Where two sliding doors overlap, weld light could escape past the open end of a hollow rail above the doorway. This part closes that end and covers the top corner of the front door. Take the rail's lower front corner at its end as datum: the rail is 60 mm deep and 40 mm high. The shut front door ends 10 mm short of the rail's end, occupies 8 to 62 mm in depth, and its top is level with the rail's. A light strip 8 mm square stands on its rear face at that end, as high as the door. The door slides straight away from the rail. Fittings on its top begin 48 mm from the rail's end, and the rear door's face is at 74 mm depth. A like strip stands on that face, 26 to 34 mm from the rail's end, and reaches forward to 66 mm depth; the rear door is as high as the front one and opens the same way. The part carries no load but must never touch a door. Twelve are needed yearly.

Two gaps need closing, one upright and one level, so a single folded angle does both. It is 3 mm S235, laser cut, folded and welded over the rail's end.

The upright leg is 50 mm high, 10 more than the rail, so that the level leg clears the door. That leg's underside is 47 mm up, which leaves 7 mm above the door's top. It reaches 35 mm out from the rail's end and so laps the shut door by 25 mm, yet stops 13 mm short of the fittings. The upright leg leaves 7 mm to the door's end.

In depth the cap runs to 64 mm. That is 2 mm past the front door's rear face, so the whole thickness is covered but for its light strip, and 10 mm short of the rear door's face. The rear door's strip comes within 2 mm in depth, but its top is 7 mm lower than the level leg, and it slides away from the upright one. The gaps round the front door are narrow and turn a corner. The gap to the rear door doesn't: between the front door's end and the rail's, an opening 10 mm square runs straight down. The weld lies far below it, behind the doors, so its direct light has no straight way through; light reflected above the doors can still come down there. So a flame-retardant brush seal must fill this opening: it is glued round the upright leg's rear edge, from the level leg down, and reaches the rear door's face, so that only bristles touch the doors. It is tumbled before welding, then painted with the frame.

The part in CadQuery (millimetres):

```python
"""Soffit cap."""

import cadquery as cq

TUBE = 100
BEND_R = 4
HEAD_RAIL = 40
HEAD_WALL = 3
LEFT_LEAF_Y = 108
LEAF_T = 54

high = HEAD_RAIL + 10
outer_r = BEND_R + HEAD_WALL

result = (
    cq.Workplane("XZ")
    .moveTo(0, 0)
    .lineTo(0, high - outer_r)
    .tangentArcPoint((-outer_r, high), relative=False)
    .lineTo(-35, high)
    .lineTo(-35, high - HEAD_WALL)
    .lineTo(-outer_r, high - HEAD_WALL)
    .tangentArcPoint((-HEAD_WALL, high - outer_r), relative=False)
    .lineTo(-HEAD_WALL, 0)
    .close()
    .extrude(-(LEFT_LEAF_Y + LEAF_T + 2 - TUBE))
)
```
